The lid of a clear bench box keeps elbows and tools off valves and hoses. A technician must lift it off without tools.

Datum: the box's front left corner, x to the right, y to the rear. The box is 220 x 176 mm outside, with 6 mm walls. The front and back walls have open notches in their top edges, 6 mm deep and 22.4 mm wide, centred at x = 44, 88, 132 and 176. The right wall has the same at y = 44, 88 and 132. The left wall has none. Front and back walls also have a 3.4 mm hole at x = 110, 3 mm above the floor of the notches, in case the lid has to be locked for transport.

Someone will lean on it: allow 50 N in the middle. Ten boxes a year, used indoors.

The notches can carry the lid and locate it, so it needs no hinge or catch. It is a flat plate, laser-cut from 6 mm clear acrylic, which fills the notches flush with the top of the walls. Eleven 22 mm tabs drop into them with 0.2 mm of play each side, and between the tabs the plate clears the walls by 0.2 mm.

It stops at x = 33 and leaves a gap of 27 mm along the left wall, where fingers can take hold and lift. Three notches are cut in that free edge.

For transport, windows for an M3 nut lie 11 mm in from the box's front and back, in line with the walls' holes. The right edge has none, as no screw could use it: the right wall has its open middle notch there, and no hole. Its slot would only split the middle tab into two halves of 9.3 mm.

Leaning on it bends the plate over 164 mm: 50 x 164/4 = 2,050 N mm. The narrowest section across the middle is 181 mm wide, which gives 1.9 MPa, far below what acrylic bears.

The model, in FreeCAD:

```python
"""Lid. It leaves a strip open along the left wall."""

import FreeCAD as App
import Part
from FreeCAD import Vector

BOX_W = 220
BOX_D = 176
SHEET = 6
FINGER, PLAY = 22, 0.4
TABS_X = [2 * FINGER * k for k in range(1, 5)]
TABS_Y = [2 * FINGER * k for k in range(1, 4)]
M3_FREE = 3.4
NUT_WINDOW, NUT_AT = 13, 11
LID_FROM = 33


def block(x0, x1, y0, y1):
    return Part.makeBox(x1 - x0, y1 - y0, SHEET, Vector(x0, y0, 0))


def centred_block(x, y, width, height):
    return block(x - width / 2, x + width / 2, y - height / 2, y + height / 2)


def nut_window():
    """A window for an M3 nut, and the screw's way to it from an edge at x = 0."""
    window = block(NUT_AT, NUT_AT + NUT_WINDOW, -NUT_WINDOW / 2, NUT_WINDOW / 2)
    return window.fuse(block(-1, NUT_AT + 1, -M3_FREE / 2, M3_FREE / 2))


panel = centred_block(BOX_W / 2, BOX_D / 2, BOX_W - 2 * SHEET - PLAY, BOX_D - 2 * SHEET - PLAY)
tabs = [centred_block(x, BOX_D / 2, FINGER, BOX_D) for x in TABS_X]
tabs += [centred_block(BOX_W - SHEET, y, 2 * SHEET, FINGER) for y in TABS_Y]
panel = panel.multiFuse(tabs).removeSplitter()

panel = panel.cut(block(0, LID_FROM, 0, BOX_D))
for y in TABS_Y:
    panel = panel.cut(centred_block(LID_FROM, y, 2 * SHEET, FINGER))
for y, angle in ((0, 90), (BOX_D, -90)):
    window = nut_window()
    window.Placement = App.Placement(Vector(BOX_W / 2, y, 0), App.Rotation(Vector(0, 0, 1), angle))
    panel = panel.cut(window)

result = panel.removeSplitter()
Part.show(result)
```
